- On a robot joint's motor shaft, it stops the front bearing's inner ring from creeping forward, and forms the turning half of a grease seal.
- Datum: the bearing's front face, z = 0; the gear lies on the negative side.
- Shaft: Ø19.99, plain from the bearing to z = −9.9.
- Bearing: inner ring Ø20 to Ø22.1; the seal beside it must stay free.
- Fixed plate round it: bore Ø22.4 from z = −5.5 to −0.5, with a grease groove inside.
- Gear cam on the same shaft: ends at z = −6.9 and must not be touched.
- Up to 5,960 rpm, about 20 N of thrust, grease, 80 °C.
- Quantity: 1,500 a year.

The sleeve must push on the inner ring without touching the bearing's seal, so its outside is Ø22, just within the ring's 22.1 mm. In the plate's bore that leaves a gap of 0.2 mm all round: narrow enough to slow the grease, and without rubbing.

It is 6.7 mm long. It reaches 1.2 mm past the plate, so the whole bore works as a seal, and stops 0.2 mm before the cam.

The shaft is plain here, and a wall of about 1 mm has no room for a set screw, so the sleeve is bonded. The 20.06 mm bore leaves a thin film of adhesive, and 20 N over π × 20 × 6.7 = 421 mm² is only 0.05 MPa. It is turned from 303 stainless tube, inside and out in one chucking, so that its outside runs true to its bore. The film still lets it sit up to (20.06 − 19.99) / 2 = 0.035 mm off the shaft's centre, so the gap wanders by that much as it turns; 0.2 mm has room for it.

The part in build123d (millimetres):

```python
"""Seal sleeve. Holds the front bearing's inner ring, and turns clear in the bearing plate.

Here z = 0 is the end at the cam, which is z = -6.7 in the brief; the top end bears on the inner ring.
"""

import math
from build123d import *

OUTPUT_PROUD = 7  # output face to fixed face
FRONT_RING_L, REAR_RING_L, FLANGE_L = 8.5, 5, 1.5  # output bearing's outer ring, the ring behind it, flexspline flange
Z_SPLIT = OUTPUT_PROUD + FRONT_RING_L
Z_FLANGE = Z_SPLIT + REAR_RING_L
Z_MOTOR = Z_FLANGE + FLANGE_L
EDGE = 0.2  # broken edges and seams
BOND = 0.06  # glue gap on the diameter
SEAM_GAP = 0.1  # keeps a second pair of faces from bearing
Z_CAM = 8.6
CAM_L = 4
CAM_SHOULDER_L = 0.8
CAM_SKIRT_L = 3
FRONT_BEARING = (20, 27, 4)  # 6704
PLATE_SEAT = 1.3
Z_FRONT_BEARING = Z_MOTOR + PLATE_SEAT
SLEEVE_D = 22
Z_SLEEVE = Z_CAM + CAM_L + CAM_SHOULDER_L + CAM_SKIRT_L + 2 * SEAM_GAP


def chamfered(outline):
    """The points (diameter, height) of a turned outline, with its chamfers cut."""
    points = []
    for k, (d, z, *size) in enumerate(outline):
        if not size:
            points.append((d, z))
            continue
        for next_d, next_z, *_ in (outline[k - 1], outline[(k + 1) % len(outline)]):
            share = size[0] / math.hypot((next_d - d) / 2, next_z - z)
            points.append((d + share * (next_d - d), z + share * (next_z - z)))
    return points


def half_section(outside, inside):
    """The sketch of a turned piece between its outer and inner outline."""
    with BuildSketch(Plane.XZ) as sketch:
        Polygon(*[(d / 2, z) for d, z in chamfered(outside + inside[::-1])], align=None)
    return sketch.sketch


def plain(d, low, high, edge=0):
    """A straight outline, with both ends chamfered if an edge is given."""
    return [(d, z, edge) if edge else (d, z) for z in (low, high)]


SEAL_SLEEVE_OUTSIDE = plain(SLEEVE_D, 0, Z_FRONT_BEARING - Z_SLEEVE, EDGE)
SEAL_SLEEVE_INSIDE = plain(FRONT_BEARING[0] + BOND, 0, Z_FRONT_BEARING - Z_SLEEVE, EDGE)

with BuildPart() as sleeve:
    revolve(half_section(SEAL_SLEEVE_OUTSIDE, SEAL_SLEEVE_INSIDE), Axis.Z)

result = sleeve.part
```
